A gas spring helps a palletizing arm to carry its weight. Each end of the spring is an eye between two cast-iron cheeks; this is the pin through them. The same pin must fit both ends, so 1,000 are needed a year.

- Eye: a sealed and greased spherical bearing, 28 mm wide, 40 mm bore, in the middle of a 90 mm gap. Spacer rings fill the rest.
- Cheeks: bored 40 H7. The near one is 38 to 40 mm thick and has a milled face of 86 mm diameter outside, with an M8 thread 30 mm from the bore's centre.
- The far bore is blind at one end of the spring, 159 mm below the near face, with a 9 mm knock-out hole in its floor. At the other end it is open, but the shoulder's reducer stands close behind it.
- Load: up to 25 kN across the pin, while the eye rocks with every stroke of the arm.
- The pin must neither creep out nor turn.
- It can go in and come out on the near side only.

A 25 kN load in the middle of a wide gap makes bending the first question. With the cheeks' middles as supports, the 40 mm pin sees about 125 N/mm². That suits 42CrMo4 and lets the shank stay straight from end to end, so it slides through both cheeks, spacers and eye in one push.

At 158 mm the shank stops 1 mm above the floor of the blind bore, and still has about 30 mm of support in the far cheek.

The eye rocks in its own spherical bearing, but the bearing's ring sits loose on the pin and can creep round it under load. So the shank is induction hardened and then ground to 39.96 mm. The core stays tough.

The head is 82 mm wide and 8 thick, so it covers the M8 thread beside the bore. One screw there, 30 mm off centre, stops the pin from both turning and creeping out. Its seat is sunk 4 mm. The pin is turned against a tailstock and blackened.

At the blind end a drift through the knock-out hole pushes the pin out, but at the other end the reducer is in the way. So the head has an M12 thread, 24 mm deep, in its centre for a puller. Drift and puller are used only with the spring's gas let off. The hole drilled for the thread ends 21 mm below the near face, still inside the near cheek, where the pin hardly bends.

CAD program (build123d, mm):

```python
"""Balancer pin."""

import math
from collections import namedtuple
from build123d import *

STOCK, DRAFT, LEAD_IN, SLIP = 3, 1.5, 1, 0.04  # machining stock, draft angle, chamfer, play of a pin
EDGE = 0.8  # chamfer on every outer corner of a turned piece, and on the open rims of milled faces
PITCH = {3: 0.5, 4: 0.7, 5: 0.8, 6: 1, 8: 1.25, 10: 1.5, 12: 1.75, 16: 2, 20: 2.5}
TAP_DRILL = {3: 2.5, 4: 3.3, 5: 4.2, 6: 5, 8: 6.8, 10: 8.5, 12: 10.2, 16: 14, 20: 17.5}
CLEAR = {3: 3.4, 4: 4.5, 5: 5.5, 6: 6.6, 8: 9, 10: 11, 12: 13.5, 16: 17.5, 20: 22}
COUNTERBORE = {5: 10, 6: 11, 8: 14, 10: 18, 12: 20, 16: 26}
DISC_D = 82


def outline(points):
    """A closed wire through corners (x, y, radius)."""
    ends = []
    for k, (x, y, r) in enumerate(points):
        here = Vector(x, y)
        a, b = ((Vector(*points[j % len(points)][:2]) - here).normalized() for j in (k - 1, k + 1))
        half = math.radians(a.get_angle(b)) / 2
        ends.append((here + a * (r / math.tan(half)), here + (a + b).normalized() * (r / math.sin(half) - r), here + b * (r / math.tan(half))))
    edges = []
    for k, (start, middle, end) in enumerate(ends):
        edges += [Edge.make_three_point_arc(start, middle, end)] if points[k][2] else []
        edges.append(Edge.make_line(end, ends[(k + 1) % len(ends)][0]))
    return Wire(edges)


def rectangle(x0, x1, y0, y1, r=0):
    return [(x0, y0, r), (x1, y0, r), (x1, y1, r), (x0, y1, r)]


def slab(points, z0, z1, parting=None, edge=(0, 0)):
    """An outline raised from z0 to z1, drafted both ways from the parting if it has one; edge: the radii below and above."""
    level = z0 if parting is None else min(max(parting, z0), z1)
    with BuildPart() as body:
        face = Pos(0, 0, level) * Face(outline(points))
        for z in (z0, z1):
            if z != level:
                extrude(face if face.normal_at().Z * (z - level) > 0 else -face, abs(z - level), taper=0 if parting is None else DRAFT)
        for end, r in zip((0, -1), edge):
            if r:
                fillet(body.faces().filter_by(Plane.XY).sort_by(Axis.Z)[end].edges(), r)
    return body.part


def revolved(points):
    """A section of (r, z) or (r, z, radius) turned about z."""
    with BuildPart() as body:
        revolve(Plane.XZ * Face(outline([(*p, 0)[:3] for p in points])), Axis.Z)
    return body.part


def tube(inner, outer, z0, z1):
    return revolved([(inner / 2, z0), (outer / 2, z0), (outer / 2, z1), (inner / 2, z1)])


Facing = namedtuple("Facing", "what places d open rise", defaults=(0, STOCK))  # round; open: what is hollow already
Flat = namedtuple("Flat", "what places length width")
Seat = namedtuple("Seat", "what places d depth open fit", defaults=(0, True))  # a bore; if it fits, H7 with a lead-in
Drilled = namedtuple("Drilled", "what places d depth through", defaults=(True,))
Sunk = namedtuple("Sunk", "what places d depth")  # counterbore or spot face
Notch = namedtuple("Notch", "what places length depth")  # a vee of 90 degrees along x; its flank is the spot face of a hole at 45 degrees
Rim = namedtuple("Rim", "what places d")  # the chamfer round a faced boss


class Tapped(namedtuple("Tapped", "what places d depth through fine spare", defaults=(False, 0, 3))):  # spare: pitches of drilled hole under the tap
    pitch = property(lambda f: f.fine or PITCH[f.d])
    core = property(lambda f: f.d - f.fine if f.fine else TAP_DRILL[f.d])


def vee(length, depth):
    with BuildPart() as room:
        add(Plane.YZ.location * slab([(-depth, 0, 0), (0, -depth, 0), (depth, 0, 0)], -length / 2, length / 2))
        with Locations((-length / 2, 0), (length / 2, 0)):
            add(revolved([(0, -depth), (depth, 0), (0, 0)]))
    return room.part


def cutter(f):
    """The room that one machined feature takes."""
    if isinstance(f, Flat):
        return slab(rectangle(-f.length / 2, f.length / 2, -f.width / 2, f.width / 2), 0, STOCK + 1)
    if isinstance(f, Notch):
        return vee(f.length, f.depth)
    r = f.d / 2
    if isinstance(f, Rim):
        return revolved([(r - 2 * EDGE, EDGE), (r + EDGE, -2 * EDGE), (r + 4 * EDGE, EDGE)])
    if isinstance(f, Facing):
        return revolved([(0, 0), (r, 0), (r, f.rise + 1), (0, f.rise + 1)])
    if isinstance(f, Seat) and f.fit:
        return revolved([(0, -f.depth), (r, -f.depth), (r, -LEAD_IN), (r + LEAD_IN, 0), (0, 0)])
    if isinstance(f, Tapped) and not f.through:
        core, floor = f.core / 2, -f.depth - f.spare * f.pitch
        return revolved([(0, floor), (core, floor), (core, -f.depth), (r, -f.depth), (r, 0), (0, 0)])
    return revolved([(0, -f.depth), (r, -f.depth), (r, 0), (0, 0)])


def machined(blank, features):
    with BuildPart() as piece:
        add(blank)
        for feature in features:
            tool = cutter(feature)
            with Locations(*feature.places):
                add(tool, mode=Mode.SUBTRACT)
    return piece.part


def sunk_screws(what, places, m, thickness, depth=None):
    """Clearance holes with counterbores for socket screws."""
    return [Drilled(what, places, CLEAR[m], thickness), Sunk(what, places, COUNTERBORE[m], depth or m + 0.5)]


BALANCER_PIN_D = 40
BALANCER_PIN_L = 158
KEEPER_R = 30
Turned = namedtuple("Turned", "z0 outside inside grooves", defaults=((), ()))
BALANCER_PIN = Turned(-BALANCER_PIN_L, [(BALANCER_PIN_D - SLIP, 0), (DISC_D, 8)])  # straight through both cheeks: 125 N/mm2 of bending at 25 kN


def contour(z0, steps, way=1):
    """The points (r, z) of a stepped surface with its corners chamfered; way: 1 outside, -1 in a bore."""
    points, starts = [], [z0, *(end for _, end in steps)]
    for k, (d, end) in enumerate(steps):
        r, before, after = d / 2, *(d > 15 and (not 0 <= j < len(steps) or (d - steps[j][0]) * way > 4 * EDGE) for j in (k - 1, k + 1))
        points += [(r - way * EDGE, starts[k]), (r, starts[k] + EDGE)] if before else [(r, starts[k])]
        points += [(r, end - EDGE), (r - way * EDGE, end)] if after else [(r, end)]
    return points


BALANCER_PIN_CUTS = [*sunk_screws("keeper screw", [Pos(KEEPER_R, 0, 8)], 8, 8, 4),
                     Tapped("pull thread", [Pos(0, 0, 8)], 12, 24)]  # for a puller: at the shoulder no drift reaches the far end
shape = BALANCER_PIN
features = BALANCER_PIN_CUTS

bore = contour(shape.z0, shape.inside or [(0, shape.outside[-1][1])], -1)
with BuildPart() as piece:
    add(revolved(contour(shape.z0, shape.outside) + bore[::-1]))
    for root, z0, z1 in shape.grooves:
        wall = next(d for d, end in shape.outside if end > z1)
        add(tube(root, wall + 2, z0, z1), mode=Mode.SUBTRACT)

result = machined(piece.part, features)
```
